- Need: 800 a year, for a drone with motors above and below each arm.
- The part holds the lower motor against the arm's flat underside, and lets that motor be fitted before it meets the arm.
- Datum: motor axis, distances along the arm, outward positive.
- To the arm: M3 screws at +22 and −36. The arm is 12 mm wide, with a round pad of 14 mm radius at the axis and recesses above the motor's screw heads.
- To the motor: four M3 × 8 screws from above, on a 19 mm circle at 45°. The foot reaches 12.5 mm from the axis and is tapped through its 4 mm; the windings start 6.8 mm from the mounting face.
- The shaft's end screw, 5.7 mm wide, reaches 0.9 mm past that face.
- Loads: about 19 N of thrust, pressing the part onto the arm; 0.29 N m of torque.
- Outdoors, in the propeller's airflow.

Thrust presses this plate onto the arm, so it needs little bending strength. The torque is small too: 0.29 N m over the 58 mm between its two screws is 5 N on each.

The motor screws settle the thickness. Through 3 mm of plate, an 8 mm screw fills all 4 mm of thread in the foot and ends 5 mm below the mounting face, 1.8 mm short of the windings.

It is laser-cut from 7075-T6 sheet and needs no drilling or milling afterwards, as every hole is a plain one: 3.3 mm for the screws and 7 mm for the shaft's end. The outline stays in the arm's shadow to keep the airflow free. It has a 14 mm radius over the motor, a 4 mm radius at the outer screw and 5 mm at the inner one, where it ends.

CAD program (build123d, mm):

```python
"""Motor plate."""

import math
from build123d import *

M3_HOLE = 3.3
ARM_W = 12
PAD_R = 14
TIP_R = 4
TIP_SCREW, PLATE_SCREW = 22, 36  # from the motor's axis, outward and inward
SHAFT_HOLE = 7
MOTOR_PLATE_T = 3
MOTOR_PCD, MOTOR_HOLES_AT = 19, 45  # standard 19 mm motor pattern, four M3


def polar(radius, angle):
    return radius * math.cos(math.radians(angle)), radius * math.sin(math.radians(angle))


PLATE_SCREWS = [(TIP_SCREW, 0), (-PLATE_SCREW, 0)]
MOTOR_HOLES = [polar(MOTOR_PCD / 2, MOTOR_HOLES_AT + 90 * k) for k in range(4)]


def lobe(x, y, radius):
    """A stop of an outline that it wraps round; a plain (x, y, radius) is a rounded corner."""
    return x, y, radius, True


def symmetric(half, axis="y"):
    sx, sy = (-1, 1) if axis == "y" else (1, -1)
    other = [(sx * x, sy * y, *rest) for x, y, *rest in half[::-1]]
    return half + other[other[0] == half[-1]:len(other) - (other[-1] == half[0])]


def contour(stops):
    """A face of straight lines and tangent arcs through corners and round lobes, anticlockwise."""
    count, edges, lines = len(stops), [], []
    wrap = [s[2] if len(s) > 3 else 0 for s in stops]
    at = [Vector(s[0], s[1]) for s in stops]
    for a in range(count):
        b = (a + 1) % count
        span = at[b] - at[a]
        way = span.normalized().rotate(Axis.Z, math.degrees(math.asin((wrap[a] - wrap[b]) / span.length)))
        out = Vector(way.Y, -way.X)
        lines.append([at[a] + out * wrap[a], at[b] + out * wrap[b], way])
    for k, stop in enumerate(stops):
        before, after = lines[k - 1], lines[k]
        if not wrap[k]:
            trim = stop[2] * math.tan(math.radians(before[2].get_angle(after[2])) / 2)
            before[1], after[0] = at[k] - before[2] * trim, at[k] + after[2] * trim
        if (before[1] - after[0]).length > 1e-6:
            edges.append(Edge.make_tangent_arc(before[1], before[2], after[0]))
    edges += [Edge.make_line(a, b) for a, b, _ in lines]
    face = Face(Wire(edges))
    return face if face.normal_at().Z > 0 else -face


def holes(places, diameter):
    """Round holes through the sketch that is being drawn."""
    for x, y in places:
        add(Pos(x, y) * Face(Wire.make_circle(diameter / 2)), mode=Mode.SUBTRACT)


def motor_end():
    return [(-24, -ARM_W / 2, 30), lobe(0, 0, PAD_R), (16.5, -5.2, 8), lobe(TIP_SCREW, 0, TIP_R)]


with BuildPart() as plate:
    with BuildSketch():
        add(contour([lobe(-PLATE_SCREW, 0, TIP_R + 1)] + symmetric(motor_end(), "x")))
        holes(PLATE_SCREWS + MOTOR_HOLES, M3_HOLE)
        holes([(0, 0)], SHAFT_HOLE)
    extrude(amount=MOTOR_PLATE_T)

result = plate.part
```
